- Joins a robot arm's elbow drive to its forearm roll drive. Datum: elbow axis y (left), x forward, z up; mm.
- Turns between fork cheeks at y ±70.
- Elbow reducer, from the left: body Ø85 to y 49.5; output face y 46, spigot Ø26, eight M6 on Ø42, 5 mm pin.
- Right: bearing Ø90 × 10, outer face y −68.
- Roll axis: along x at z 30. Fixed ring Ø75 seats at x 52, twelve M3 on Ø62; a Ø90 flange turns ahead of it; seal Ø105, mouth x 90.
- Roll motor plate: two M4 at x 25, y ±26.5, z −14, from behind.
- Rear cover: x −66, four M4.
- Stop dog: foot 36 × 12, seat 53 from the axis, 49° below forward, y 56–68, two M6 into the seat.
- Also holds a lamp, cable bracket, earth screw and marker strip.
- Zero pins, 4 mm: one through the right cheek, 53 from the elbow axis and 60° below forward; one of the roll gauge, in the nose at x 80, 28° right of its top.
- Cables pass from right bearing to roll axis.
- Peaks: elbow 137 N m, roll 50 N m.
- Indoors; 600 a year.

Two drives at right angles, with cables passing between them, call for a hollow box with two bulkheads. At 600 a year I sand-cast it in A356 round one core, then mill it from five sides, drill a few slanted holes and paint it.

A cross drum, 122 mm in diameter at its ends and 136 mm wide, leaves 2 mm to each cheek. The elbow reducer's output is bolted to a 7 mm web. The bore for its spigot and the seat of the far bearing are both cut from the right in one set-up, so they share an axis.

A round-topped nose grows forward from the drum. Inside it an 8 mm wall carries the roll reducer's fixed ring, with the screws put in from behind. The outer walls are about 5 mm.

The whole rear is open under its cover. The core is held there and at the other openings, and the roll motor goes in from the rear. The stop dog sits in a milled notch, so the notch takes the sideways force and not the screws.

CAD program (CadQuery, mm):

```python
"""Elbow housing."""

import math
import cadquery as cq

ELBOW_RISE = 30
DRAFT = 1.2
STOCK = 2
LEAD_IN = 0.5
RUNNING_GAP = 2  # between a link's machined floor and the standing housing of its reducer
PITCH = {3: 0.5, 4: 0.7, 5: 0.8, 6: 1, 8: 1.25, 12: 1.75}
CLEARANCE = {3: 3.4, 4: 4.5, 5: 5.5, 6: 6.6, 8: 9, 12: 13.5}
J3_SEAT = 79
NOSE_R = 64
J4_SEAM = 90
ELBOW_R, ELBOW_HALF, ELBOW_REAR = 61, 68, -66
LAMP_X, PLUG_X = 0, (-22, -40)
LAMP_WALL = 6
J4_WALL, J4_SEAT, J4_PLATE_SEAT, J4_MOTOR_DROP = 44, 52, 25, 44
ELBOW_ROWS = [(-68, 52, 85, 58, -27, -48), (-48, 54.5, 91, 60, -24, -48), (-25, 56, 93.5, 61, -16, -44), (20, 56, 94, 61, -1, -34), (93, 56, 94, 61, -1, -34)]
NOSE_SEAM_X, NOSE_SEAM = 63, (2, 0.6)  # a fine groove round the nose: width and depth
B6814_OD, B6814_WIDTH = 90, 10
J4_SEAL_OD = 105
# bolt circles: pitch circle diameter, count, size
CUP25_BODY, CUP25_LENGTH, CUP25_OUTPUT, CUP25_SPIGOT = 85, 33, 62, 26
CUP25_OUT_BOLTS, CUP25_DOWEL = (42, 8, 6), 5
OUTPUT_PROUD = 3.5
HOLLOW20_FLANGE, HOLLOW20_RING, HOLLOW20_RING_BOLTS = 90, 75, (62, 12, 3)
M100_PLATE_T = 4
SMALL_SLOTS = (53, 2, 4)
STOP_T = 12
DOG_ANGLE, DOG_SEAT = -49, 53
DOG_TOE, DOG_BACK, DOG_FACE, DOG_HEEL = -15, -3, 9, 21  # across the dog; its face meets the stop on the upper arm
ZERO_PIN = 4
J3_ZERO = (53, -60)
J4_ZERO_X = 80
J4_ZERO_LEAN = 28
ELBOW_PLATE_BOLTS = (9, 2, 4)
FRONT = cq.Location((0, 0, 0), (0, 1, 0), 90)
REAR = cq.Location((0, 0, 0), (0, 1, 0), -90)
DOWN = cq.Location((0, 0, 0), (1, 0, 0), 180)
ORIGIN = (0, 0)


def housing_fit(od):
    return od - 0.03


def left(point, y):
    return cq.Location((point[0], y, point[1]), (1, 0, 0), -90)


def right(point, y):
    return cq.Location((point[0], -y, point[1]), (1, 0, 0), 90)


def up(z):
    return cq.Location((0, 0, z))


def spin(angle):
    return cq.Location((0, 0, 0), (0, 0, 1), angle)


def polar(centre, radius, angle):
    return centre[0] + radius * math.cos(math.radians(angle)), centre[1] + radius * math.sin(math.radians(angle))


def radial(centre, radius, angle, y):
    """A place on a drum, looking outward."""
    x, z = polar(centre, radius, angle)
    return cq.Location((x, y, z), (0, 1, 0), 90 - angle)


def ring(at, bolts):
    """Places on a bolt circle, the first half a step from x."""
    pcd, count, _ = bolts
    return [at * spin((k + 0.5) * 360 / count) * cq.Location((pcd / 2, 0, 0)) for k in range(count)]


DRILL_POINT, JIG_DRILL_POINT = 140, 118


def group(shapes):
    return cq.Workplane("XY").newObject(shapes)


def turned(profile):
    """A body of revolution from (diameter, z) corners."""
    points = [(d / 2, z) for d, z in profile]
    return cq.Workplane("XZ").polyline(points).close().revolve(360, (0, 0, 0), (0, 1, 0)).val()


def rounded(length, width, radius, height, centre=(0, 0)):
    """A block with rounded upright edges."""
    return cq.Workplane("XY").center(*centre).rect(length, width).extrude(height).edges("|Z").fillet(radius).val()


def facing(at, length, width, height=4):
    block = cq.Workplane("XY").box(length, width, height, centered=(True, True, False))
    return group([block.val().moved(at)])


def seat(at, d, height, fit=False):
    """From its floor up; a fit has a lead-in."""
    mouth = [(d, height - LEAD_IN), (d + 2 * LEAD_IN, height)] if fit else [(d, height)]
    return group([turned([(0, 0), (d, 0), *mouth, (0, height)]).moved(at)])


def spots(places, d, height):
    tool = cq.Workplane("XY").circle(d / 2).extrude(height).val()
    return group([tool.moved(at) for at in places])


def drilled(places, d, depth, point=DRILL_POINT):
    tip = d / 2 / math.tan(math.radians(point / 2))
    tool = turned([(0, 1), (d, 1), (d, -depth), (0, -depth - tip)])
    return group([tool.moved(at) for at in places])


def stepped(places, d, depth, pilot, pilot_depth, point=DRILL_POINT):
    """A hole finished to d, with the drill that goes first."""
    tip = pilot / 2 / math.tan(math.radians(point / 2))
    step = [(pilot, -z) for z in sorted({depth, pilot_depth})]
    tool = turned([(0, 1), (d, 1), (d, -depth), *step, (0, -pilot_depth - tip)])
    return group([tool.moved(at) for at in places])


def reamed(places, d, depth, point=DRILL_POINT):
    extra = 0 if point == JIG_DRILL_POINT else 1  # the jig reams to the bottom
    return stepped(places, d, depth, d - 0.15, depth + extra, point)


def tapped(places, d, depth):
    return stepped(places, d, depth, round(d - PITCH[d], 1), depth + 2 * PITCH[d])


def output_seat(y, web):
    """Where a link is bolted to its reducer. The bore for the spigot is cut from the right, in one set-up with the seat of the fork bearing."""
    pcd, _, size = CUP25_OUT_BOLTS
    dowel_place = right(ORIGIN, web - y) * cq.Location((-pcd / 2, 0, 0))  # between two screws of the output
    return [
        seat(left(ORIGIN, y + OUTPUT_PROUD - RUNNING_GAP), CUP25_BODY + 3, 6),
        seat(left(ORIGIN, y), CUP25_OUTPUT + 1, 3),
        seat(right(ORIGIN, -y - 3.5), CUP25_SPIGOT, web + 4.5, True),
        drilled(ring(left(ORIGIN, y), CUP25_OUT_BOLTS), CLEARANCE[size], web + 2),
        reamed([dowel_place], CUP25_DOWEL, web + 1),
    ]


def lean(length, angle=DRAFT):
    return length * math.tan(math.radians(angle))


def slab(radius, y0, y1):
    """A disc about the drum's axis, drawn out from y0 to y1."""
    return cq.Workplane("XZ", origin=(0, y0, 0)).circle(radius).extrude(y0 - y1)


def stud(at, d, height):
    """A cast boss with draft; at is the middle of its top face."""
    return turned([(0, 0), (d, 0), (d + 2 * lean(height, 2), -height), (0, -height)]).moved(at)


J3_OUTPUT_Y, J3_WEB = J3_SEAT - CUP25_LENGTH, 7
J4_AXIS = cq.Location((0, 0, ELBOW_RISE)) * FRONT
J4_MOTOR_AT = cq.Location((J4_PLATE_SEAT - M100_PLATE_T, 0, ELBOW_RISE - J4_MOTOR_DROP)) * FRONT
J4_MOTOR_SCREWS = ring(J4_MOTOR_AT * up(M100_PLATE_T) * DOWN, SMALL_SLOTS)
ELBOW_COVER_SCREWS = [cq.Location((ELBOW_REAR, way * y, z)) * REAR * spin(way * out) for y, z, out in ((30, 69, 33), (38, -30, 140)) for way in (1, -1)]
LAMP_AT = cq.Location((LAMP_X, 0, ELBOW_RISE + NOSE_R - 1))
TOP_PLUGS = [cq.Location((x, 0, ELBOW_RISE + NOSE_R - drop)) for x, drop in zip(PLUG_X, (1.2, 3))]
ELBOW_BOSS_AT = cq.Location((-63, 2, 73)) * REAR
ELBOW_EARTH_AT = cq.Location((-54, -40, 43)) * REAR * spin(-90)
ELBOW_PLATE_SEATS = ring(ELBOW_BOSS_AT, ELBOW_PLATE_BOLTS)
STRIP_R = ELBOW_R + 0.25
STRIP_Y = 62.5
STRIP_HOLES = (-20, 50)
DRUM_PLUG_AT = radial(ORIGIN, STRIP_R, 64, STRIP_Y)
DOG_AT = left(ORIGIN, ELBOW_HALF - STOP_T) * spin(-DOG_ANGLE)
DOG_SCREWS = [DOG_AT * cq.Location((DOG_SEAT, (DOG_FACE + y) / 2, STOP_T / 2)) * FRONT for y in (DOG_HEEL, DOG_BACK)]
DOG_NOTCH = rounded(14, DOG_HEEL - DOG_TOE + 0.3, 3.5, STOP_T, (DOG_SEAT + 7, (DOG_TOE + DOG_HEEL) / 2)).moved(DOG_AT)


def elbow_section(row, wall=0):
    """Flat sides between a crowned top and bottom."""
    x, half, top, upper, lower, bottom = row
    half, top, bottom, upper, lower = half - wall, top - wall, bottom + wall, upper - wall / 3, lower + wall / 3
    section = (
        cq.Workplane("YZ", origin=(x, 0, 0))
        .moveTo(half, upper)
        .threePointArc((0, top), (-half, upper))
        .lineTo(-half, lower)
        .threePointArc((0, bottom), (half, lower))
        .close()
        .val()
    )
    return section.fillet2D(12 - wall, section.Vertices())


def elbow_skin():
    *rear, nose = ELBOW_ROWS
    seam = [elbow_section((NOSE_SEAM_X + k * NOSE_SEAM[0] / 2, *nose[1:]), 0 if k else NOSE_SEAM[1]) for k in (-1, 0, 1)]
    body = cq.Solid.makeLoft([*[elbow_section(row) for row in rear], *seam, elbow_section(nose)], True)
    drum = turned([(0, -ELBOW_HALF), (2 * ELBOW_R, -ELBOW_HALF), (2 * (ELBOW_R + lean(ELBOW_HALF)), 0), (2 * ELBOW_R, ELBOW_HALF), (0, ELBOW_HALF)])
    return cq.Workplane(obj=body).union(group([drum.moved(left(ORIGIN, 0))]))


def elbow_room():
    web = J3_OUTPUT_Y - J3_WEB - 1
    well = HOLLOW20_FLANGE + 6
    bosses = [
        *[stud(at * up(M100_PLATE_T - STOCK) * DOWN, 12, 24) for at in ring(J4_MOTOR_AT, SMALL_SLOTS)],
        rounded(24, 19, 4.5, -14, (7, 0)).moved(ELBOW_BOSS_AT * up(STOCK)),
        rounded(28, 11, 5, -16, (8.5, 0)).moved(ELBOW_EARTH_AT * up(STOCK)),
        stud(LAMP_AT * up(-LAMP_WALL) * DOWN, 19, 4),
        *[turned([(0, 5), (11, 5), (11, -12), (0, -17)]).moved(at) for at in ELBOW_COVER_SCREWS],
    ]
    reducer = turned([(0, 0), (22, 0), (22, J3_OUTPUT_Y + 3), (CUP25_BODY + 4, J3_OUTPUT_Y + 3), (CUP25_BODY + 4, ELBOW_HALF + 25),
                      (0, ELBOW_HALF + 25)])
    mouth = turned([(0, J4_WALL - 5), (52, J4_WALL - 5), (52, J4_SEAT + STOCK), (well - 6, J4_SEAT + STOCK), (well, J4_SEAT + 5),
                    (well, J4_SEAM + 28), (0, J4_SEAM + 28)])
    return (
        cq.Workplane(obj=cq.Solid.makeLoft([elbow_section(row, 5) for row in ELBOW_ROWS], True))
        .union(slab(ELBOW_R - 5, 14 - ELBOW_HALF, web))
        .cut(cq.Workplane("YZ", origin=(J4_WALL - 1, 0, 0)).rect(300, 300).extrude(100))
        .cut(slab(CUP25_BODY / 2 + 8, web, ELBOW_HALF))
        .cut(group(bosses))
        .union(slab(B6814_OD / 2 - 3, -ELBOW_HALF - 25, -45))
        .union(group([reducer.moved(left(ORIGIN, 0))]))
        .union(group([mouth.moved(J4_AXIS)]))
    )


ELBOW_CUTS = [
    facing(J4_AXIS * up(J4_SEAM), 140, 125),
    seat(J4_AXIS * up(J4_SEAM - 5), J4_SEAL_OD, 5, True),
    seat(J4_AXIS * up(J4_SEAT), HOLLOW20_RING, STOCK, True),
    drilled(ring(J4_AXIS * up(J4_SEAT), HOLLOW20_RING_BOLTS), CLEARANCE[3], 10),
    facing(cq.Location((ELBOW_REAR, 0, 20)) * REAR, 150, 120),
    tapped(ELBOW_COVER_SCREWS, 4, 9),
    spots(ring(J4_AXIS * up(J4_WALL) * DOWN, HOLLOW20_RING_BOLTS), 9, 2),
    spots(J4_MOTOR_SCREWS, 16, STOCK + 1),
    tapped(J4_MOTOR_SCREWS, 4, 9),
    *output_seat(J3_OUTPUT_Y, J3_WEB),
    seat(right(ORIGIN, ELBOW_HALF - B6814_WIDTH), housing_fit(B6814_OD), B6814_WIDTH, True),
    spots(ring(right(ORIGIN, J3_WEB - J3_OUTPUT_Y), CUP25_OUT_BOLTS), 11, 2),
    spots(ELBOW_PLATE_SEATS, 14, STOCK + 1),
    tapped(ELBOW_PLATE_SEATS, 4, 7),
    spots([LAMP_AT], 18, 2),
    drilled([LAMP_AT], 12.2, LAMP_WALL + 1),
    spots([ELBOW_EARTH_AT], 12, STOCK + 1),
    tapped([ELBOW_EARTH_AT], 4, 9),
    spots(TOP_PLUGS, 12, 3),
    tapped(TOP_PLUGS, 4, 7),
    tapped([*[radial(ORIGIN, STRIP_R, angle, STRIP_Y) for angle in STRIP_HOLES], DRUM_PLUG_AT], 4, 7),
    group([DOG_NOTCH]),
    tapped(DOG_SCREWS, 6, 15),
    reamed([right(polar(ORIGIN, *J3_ZERO), ELBOW_HALF)], ZERO_PIN, 6),
    reamed([cq.Location((J4_ZERO_X, 0, ELBOW_RISE), (1, 0, 0), J4_ZERO_LEAN) * up(NOSE_R)], ZERO_PIN, 5, JIG_DRILL_POINT),
]

elbow = elbow_skin().cut(elbow_room())
for tool in ELBOW_CUTS:
    elbow = elbow.cut(tool)

result = elbow
```
